Under the thumb button of a dispensing pipette, a collar on the stem guides the button in a tower and takes the push of its return spring. Measure from the collar's spring face, upwards.

- Stem: 4 mm steel, with a straight knurl from 10 mm upwards. The collar has to stay where it is pressed on.
- Button: its boss sits on the collar at 13 mm.
- Tower bore: 11.2 mm at the bottom, opening to 11.4 mm at the mouth. The spring face travels between 2 and 10.8 mm below the mouth.
- Below the bore, a step 12.3 mm under the mouth leads to an 8.9 mm well with the spring in it.
- Spring: 8.5 mm outside, 7.3 mm inside, pushing up with as much as 6.5 N.
- Side load from an off-centre thumb: 9 N.
- Thousands of presses, little grease.

Acetal slides well in a plastic bore with little grease, and this shape comes from a simple two-plate mould.

The outside is 10.9 mm at the top and tapers to 10.7 mm at the spring face, so it enters the bore easily and draws from the mould. Eight grooves, about 1 mm deep, leave eight ribs to run in the bore and keep the wall from getting thick. They end at radius 4.4 mm, outside the spring's 4.25 mm, so the spring still has a full face to sit on.

A 7 mm spigot, 1.5 mm long, centres the spring. At the bottom of the stroke it just reaches the step, where the 8.9 mm well leaves room for it.

Only the top 3 mm of the hole grips the knurl, at 3.96 mm on the 4 mm stem. The rest is relieved, so the collar slips down the stem freely and is pressed only over the last stretch.

CAD program (CadQuery, mm):

```python
"""Collar. Pressed on the stem's knurl, it guides the button in the tower. Its face at z = 0 takes the return spring, round a spigot."""

import math

import cadquery as cq

DRAFT = 0.6
PLAY = 0.2
STEM_D = 4
WELL_D = 9
COLLAR_D, COLLAR_RIBS = 11, 8
COLLAR_H = 13
COLLAR_GRIP = 3
COLLAR_SPIGOT = 1.5


def drafted(length, angle=DRAFT):
    """How far a wall with draft leans in over a length."""
    return length * math.tan(math.radians(angle))


lean = drafted(COLLAR_H, 0.5)
outer_r = COLLAR_D / 2 - 0.05
spigot_r = WELL_D / 2 - 1
grip_r = STEM_D / 2 - 0.02
bore_r = STEM_D / 2 + PLAY
grip_z = COLLAR_H - COLLAR_GRIP

collar = (
    cq.Workplane("XZ")
    .polyline(
        [
            (grip_r, COLLAR_H),
            (outer_r, COLLAR_H),
            (outer_r - lean, 0),
            (spigot_r, 0),
            (spigot_r - drafted(COLLAR_SPIGOT, 5), -COLLAR_SPIGOT),
            (bore_r, -COLLAR_SPIGOT),
            (bore_r - drafted(grip_z + COLLAR_SPIGOT), grip_z),
            (grip_r, grip_z),
        ]
    )
    .close()
    .revolve(360, (0, 0), (0, 1))
)

# The grooves between the ribs are widest at z = 0
grooves = (
    cq.Workplane("XY")
    .polarArray(COLLAR_D / 2, 180 / COLLAR_RIBS, 360, COLLAR_RIBS)
    .rect(2 + 2 * lean, 2.2 + 2 * lean)
    .extrude(COLLAR_H, taper=0.5)
)

result = collar.cut(grooves)
```
